Design the shell of a robot's large joint. Datum is the centre of the output end, z along the axis, x toward the next link. A gear stack 170 mm across fills z = 11 to 59 and must be centred closely; twelve M6 screws on a 158 circle pass up through it and reach z = 71, beside a 5 mm dowel at 195°. A motor unit up to 143.5 mm across slides in from the output end. The next link's 155.88 mm spigot enters 14 mm at x = 126, z = 101, with sixteen radial M5 threads 5.8 mm behind its seam, evenly spaced astride z, save that the first toward -y stands 5° further round, at 16.25° from z. A cap closes the far end on a plane that slopes 20° up toward x and crosses the axis at z = 161, with six M4 screws on a 166 circle from 30°. A 28 W heat block stands at 226°, z = 132.8, on two M4 screws 18 mm apart at 78 mm radius. Peak torque 1050 N m; IP65; 1200 a year.

The gear sets the barrel: a 170 mm seat in a 180 mm outside leaves 5 mm of wall. Above it a ledge narrows to 146 mm, which lets the motor unit through and gives the twelve M6 screws solid metal. With 14.5 kN each and a friction of 0.15 they grip 2.06 kN m, twice the peak.

The branch is 164 mm inside but narrows to 151 behind the spigot's seat, so it needs a sand core; I cast the shell in A356 in a gravity die. Walls are 6 mm, and a 14 mm blend eases the corner between barrel and branch. At the branch's neck, 169 over 156 mm, 1050 N m give about 10 MPa with the screw holes taken out.

The gear seat is fine-bored to H6, since it centres the gear. The sloping mouth has small level faces for the cap's screws. A 12 mm shelf cast into the wall and milled flat takes the heat block, so the whole shell cools it.

CAD program (FreeCAD, mm):

```python
"""Shoulder housing."""

import math
import FreeCAD as App
import Part
from FreeCAD import Vector

PITCH = {2: 0.4, 2.5: 0.45, 3: 0.5, 4: 0.7, 5: 0.8, 6: 1, 12: 1.75}
CLEARANCE = {2.5: 2.9, 3: 3.4, 4: 4.5, 5: 5.5, 6: 6.6, 12: 13.5}
COUNTERBORE = {2.5: 5, 3: 6, 4: 8, 5: 10, 6: 11}
SUNK_HEAD = 2.24  # ISO 10642 head, in diameters
SUNK_BELOW = 0.2  # under a round face
RUN_OUT = 1.5  # of a tapped hole, past its screw
LEAD_IN, SEAT_LEAD_IN = 0.5, 0.8
ODD_SCREW = 5  # degrees by which one screw of each seam stands off its pitch, so that the link fits one way only
SEAM_SLOPE = 20  # between housing and cap
PILOT_HEIGHT = 2  # of the bearing plates in the stator sleeve
SNAP_RING = (2.3, 1.5)
SNAP_LAND = 2
BEARING_WALL = 2  # between locating bearing and shaft seal
WINDING_GAP = 1.5
ROTOR_ROOM = 5  # from the front plate's hub to the stack, for the shaft's collar
ENCODER_PLATE = 3
PILLAR = 12
GAP_PAD_ROOM = 3.2
SHELF, SHELF_STOCK, SHELF_CUT, SHELF_SKIM = 12, 1.5, 16, 1.2  # the housing's shelf for the heat block: thickness, stock as cast, width of the facing cut, its depth in the wall
DOWEL_ANGLE = 195
HEAT_ANGLE, SHELF_ANGLES = 226, (204, 239)
GEAR_SCREWS = 12


class LargeSeam:
    """A link's neck over the spigot of an output flange or tube end; radial screws join them under a band."""
    neck = 169  # outer diameter
    spigot = 156
    depth = 14  # of the spigot in the link
    window = 12  # width of the band's groove
    lap = 4  # of the neck under the joint's skirt
    m = 5
    count = 16
    row = 5.8  # of screws, behind the seam


class Shoulder:
    """One size of joint. Its origin is the housing's output end; z runs to the cap, x along the branch."""
    seam = LargeSeam
    d = 180  # barrel
    wall = 6
    branch_d = 176
    branch_z = 101
    reach = 126  # along the branch, to the next joint's housing
    blend = 14  # between barrel and branch
    rim_z = 161  # where the cap's seam crosses the axis
    crown_z = 207
    cap_screws = (4, 166, 6)  # thread, circle, count
    # gear and output bearing
    gear_d = 170
    gear_l = 47
    gear_screws = (6, 158, 60)  # thread, circle, length
    dowel = 5
    # motor
    motor = (125, 45, 96, 80)  # stator diameter, stack length, stator bore, rotor bore
    winding = (6.5, 2.8)  # height over the stack, bare rim
    plates = (12, 7)  # front, rear
    front_bearing = (55, 72, 9)
    shaft_seal = (60, 70, 7)
    # brake, encoders and board
    brake = (100, 24, 12)  # diameter, length, hub length
    # heat block of the large boards
    heat_screws = (4, 78, 45, 18)  # thread, radius, length, spacing

    ledge_z = gear_l + plates[0]
    ledge_bore = gear_screws[1] - 2 * gear_screws[0]
    # the wave generator lies at the front plate, so bearing and seal stand out toward the motor
    seal_z = gear_l + SNAP_LAND + SNAP_RING[1] + front_bearing[2] + BEARING_WALL
    stack_z = seal_z + shaft_seal[2] + LEAD_IN + ROTOR_ROOM
    stack_end = stack_z + motor[1]
    rear_z = stack_end + winding[0] + WINDING_GAP + PILOT_HEIGHT
    brake_z = rear_z + plates[1]
    plate_z = brake_z + brake[1]
    encoder_z = plate_z + ENCODER_PLATE
    board_z = encoder_z + PILLAR


ORIGIN, X, Y, Z = Vector(0, 0, 0), Vector(1, 0, 0), Vector(0, 1, 0), Vector(0, 0, 1)
FAR = 600


def tan(angle):
    return math.tan(math.radians(angle))


def polar(r, angle, z=0):
    return Vector(r * math.cos(math.radians(angle)), r * math.sin(math.radians(angle)), z)


def angles(count, start=0):
    return [start + k * 360 / count for k in range(count)]


def bolt_circle(d, count, start=0, z=0):
    return [polar(d / 2, a, z) for a in angles(count, start)]


def placed(shape, place):
    return shape.transformed(place.toMatrix())


def from_below(shape, points):
    return [placed(shape, App.Placement(p, App.Rotation(X, 180))) for p in points]


def outward(r, angle, z):
    """A place on a round face, its z pointing out."""
    return App.Placement(ORIGIN, App.Rotation(Z, angle)) * App.Placement(Vector(r, 0, z), App.Rotation(Y, 90))


def seam_screws(seam):
    first, *others = angles(seam.count, 180 / seam.count)
    return [outward(seam.neck / 2 - SUNK_BELOW, a, -seam.row) for a in (first + ODD_SCREW, *others)]


def branch_end(s):
    """Its z points along the branch, its x up."""
    return App.Placement(Vector(s.reach, 0, s.branch_z), App.Rotation(Vector(1, 0, 1), 180))


def cap_seats(s):
    """The level spot faces, just under the sloping rim, on which the cap's feet stand."""
    _, circle, count = s.cap_screws
    return [Vector(p.x, p.y, round(s.rim_z + p.x * tan(SEAM_SLOPE) - 2, 1)) for p in bolt_circle(circle, count, 180 / count)]


def cap_spot(s):
    return COUNTERBORE[s.cap_screws[0]] + 0.3


def shelf_z(s):
    """The heat block's shelf is level with the cap's lowest seats."""
    return min(p.z for p in cap_seats(s))


def shelf_cut(s):
    """Radius, start and end of the arc on which the shelf is faced."""
    return s.d / 2 - s.wall + SHELF_SKIM - SHELF_CUT / 2, SHELF_ANGLES[0] - 3, SHELF_ANGLES[1] + 3


def heat_block_at(s):
    return App.Placement(Vector(0, 0, shelf_z(s)), App.Rotation(Z, HEAT_ANGLE))


def heat_block_height(s):
    return s.board_z - GAP_PAD_ROOM - shelf_z(s)


def heat_holes(s, z=0):
    _, r, _, spacing = s.heat_screws
    return [Vector(r, side * spacing / 2, z) for side in (-1, 1)]


def section(*corners):
    """Half section of a round piece. A corner is (diameter, z) or (diameter, z, chamfer)."""
    points = []
    spots = [Vector(c[0] / 2, 0, c[1]) for c in corners]
    for k, (corner, spot) in enumerate(zip(corners, spots)):
        sides = (spots[k - 1], spots[(k + 1) % len(spots)])
        points += [spot + (p - spot).normalize() * corner[2] for p in sides] if len(corner) > 2 else [spot]
    return Part.Face(Part.makePolygon(points + points[:1]))


def turned(half, angle=360):
    return half.revolve(ORIGIN, Z, angle)


def ring(bore, d, low, high):
    """Half section of a plain ring."""
    return section((bore, low), (d, low), (d, high), (bore, high))


def tapped(m, depth):
    """A blind tapped hole, down from z = 0, drilled three pitches deeper."""
    core, floor = m - PITCH[m], -depth - 3 * PITCH[m]
    return turned(section((0, 0), (m, 0), (m, -depth), (core, -depth), (core, floor), (0, floor - 0.3 * core)))


def reamed(d, depth):
    """A blind dowel hole, down from z = 0, ending in the drill's point."""
    return turned(section((0, 0), (d, 0), (d, -depth), (0, -depth - 0.3 * d)))


def neck_cuts(seam):
    """What is machined off a link's end: end face, band groove, spigot seat and the sunk screw holes."""
    head, hole = SUNK_HEAD * seam.m, CLEARANCE[seam.m]
    sink = turned(section((0, 0.5), (head + 1, 0.5), (hole, (hole - head) / 2), (hole, -9), (0, -9)))
    cuts = turned(section((0, -seam.depth), (seam.spigot, -seam.depth), (seam.spigot, seam.lap, SEAT_LEAD_IN), (seam.neck, seam.lap, LEAD_IN), (seam.neck, -seam.window),
                          (seam.neck + 24, -seam.window), (seam.neck + 24, seam.lap + 24), (0, seam.lap + 24)))
    return cuts.multiFuse([placed(sink, place) for place in seam_screws(seam)])


def neck_core(seam, inner, start):
    """Half section of the cored hollow behind a neck, which narrows to the spigot's shoulder."""
    throat = seam.spigot - 5
    return section((0, start), (inner, start), (inner, -seam.depth - 10), (throat, -seam.depth - 3), (throat, seam.lap + 20), (0, seam.lap + 20))


def housing_skin(s):
    """Barrel and branch with their blend, longer than the finished housing."""
    barrel = Part.makeCylinder(s.d / 2, s.crown_z + 60, Vector(0, 0, -20)).rotated(ORIGIN, Z, 180)
    branch = Part.makeCylinder(s.branch_d / 2, s.reach + 24, Vector(0, 0, s.branch_z), X)
    skin = barrel.fuse(branch)
    return skin.makeFillet(s.blend, [e for e in skin.Edges if not isinstance(e.Curve, (Part.Circle, Part.Line))])


def housing_hollow(s):
    """The cored inside: gear seat with stock, ledge, barrel with the cap's bosses and the heat block's shelf, and branch"""
    inner, ledge_end = s.d - 2 * s.wall, s.ledge_z + 3 * s.gear_screws[0] + 2
    boss = cap_spot(s) / 2 + 0.8
    hollow = turned(section((0, -20), (s.gear_d - 3, -20), (s.gear_d - 3, s.ledge_z - 1.5, 2), (s.ledge_bore, s.ledge_z - 1.5), (s.ledge_bore, ledge_end),
                            (inner, ledge_end + (inner - s.ledge_bore) / 2), (inner, s.crown_z + 40), (0, s.crown_z + 40))).rotated(ORIGIN, Z, 180)
    branch = placed(turned(neck_core(s.seam, s.branch_d - 2 * s.wall, -s.reach)), branch_end(s))
    branch = branch.cut(Part.makeCylinder(s.d / 2 + 1, ledge_end - 0.5).rotated(ORIGIN, Z, 180))
    hollow = hollow.fuse(branch).removeSplitter()

    slot = Part.Wire([
        Part.LineSegment(Vector(0, -boss, 0), Vector(2 * boss, -boss, 0)).toShape(),
        Part.Arc(Vector(2 * boss, -boss, 0), Vector(3 * boss, 0, 0), Vector(2 * boss, boss, 0)).toShape(),
        Part.LineSegment(Vector(2 * boss, boss, 0), Vector(0, boss, 0)).toShape(),
        Part.Arc(Vector(0, boss, 0), Vector(-boss, 0, 0), Vector(0, -boss, 0)).toShape(),
    ])
    column = Part.Face(slot).extrude(Vector(0, 0, FAR))
    for p in cap_seats(s):
        foot = Vector(p.x, p.y, p.z - 4 * s.cap_screws[0])
        hollow = hollow.cut(placed(column, App.Placement(foot, App.Rotation(X, Vector(p.x, p.y, 0)))))

    shelf = turned(ring(s.ledge_bore, s.d, shelf_z(s) - SHELF, shelf_z(s) + SHELF_STOCK), SHELF_ANGLES[1] - SHELF_ANGLES[0])
    return hollow.cut(shelf.rotated(ORIGIN, Z, SHELF_ANGLES[0]))


def housing_room(s):
    """All between the output end, the cap's sloping seam and the branch's end, with stock there."""
    low, high = -s.d, s.reach + s.seam.lap + 1
    corners = [(low, 0), (high, 0), (high, s.rim_z + high * tan(SEAM_SLOPE)), (low, s.rim_z + low * tan(SEAM_SLOPE))]
    points = [Vector(x, -s.d, z) for x, z in corners]
    return Part.Face(Part.makePolygon(points + points[:1])).extrude(Vector(0, 2 * s.d, 0))


def shelf_facing(s):
    """The cutter's way over the shelf, with round ends."""
    r, start, end = shelf_cut(s)
    z, half = shelf_z(s), SHELF_CUT / 2
    path = Part.Wire([
        Part.Arc(polar(r + half, start, z), polar(r + half, HEAT_ANGLE, z), polar(r + half, end, z)).toShape(),
        Part.Arc(polar(r + half, end, z), polar(r, end, z) + polar(half, end + 90), polar(r - half, end, z)).toShape(),
        Part.Arc(polar(r - half, end, z), polar(r - half, HEAT_ANGLE, z), polar(r - half, start, z)).toShape(),
        Part.Arc(polar(r - half, start, z), polar(r, start, z) + polar(half, start - 90), polar(r + half, start, z)).toShape(),
    ])
    return Part.Face(path).extrude(Vector(0, 0, s.d / 4))


def gear_thread(s):
    return 2 * s.gear_screws[0] + RUN_OUT


def shelf_thread(s):
    return round(s.heat_screws[2] - heat_block_height(s)) + RUN_OUT


def cap_thread(s):
    return cap_grip(s) + RUN_OUT


def cap_grip(s):
    """From a cap screw's seat down to the housing's boss."""
    return s.cap_screws[0] + 2


s = Shoulder

m, circle, _ = s.gear_screws
housing = housing_skin(s).common(housing_room(s))
housing = housing.cut(housing_hollow(s))
housing = housing.cut(turned(section((0, 0), (s.gear_d + 2 * LEAD_IN, 0), (s.gear_d, LEAD_IN), (s.gear_d, s.ledge_z), (0, s.ledge_z))).rotated(ORIGIN, Z, 180))  # gear seat H6
housing = housing.cut(placed(neck_cuts(s.seam), branch_end(s)))
housing = housing.cut(from_below(tapped(m, gear_thread(s)), bolt_circle(circle, GEAR_SCREWS, z=s.ledge_z)))
housing = housing.cut(from_below(reamed(s.dowel, 1.5 * s.dowel + 0.5), [polar(circle / 2, DOWEL_ANGLE, s.ledge_z)]))

housing = housing.cut(shelf_facing(s))
heat_hole = tapped(s.heat_screws[0], shelf_thread(s))
housing = housing.cut([placed(heat_hole, heat_block_at(s) * App.Placement(p, App.Rotation())) for p in heat_holes(s)])

cap_hole = tapped(s.cap_screws[0], cap_thread(s))
housing = housing.cut([Part.makeCylinder(cap_spot(s) / 2, 6, p) for p in cap_seats(s)])
housing = housing.cut([cap_hole.translated(p) for p in cap_seats(s)])

result = housing.removeSplitter()
Part.show(result)
```
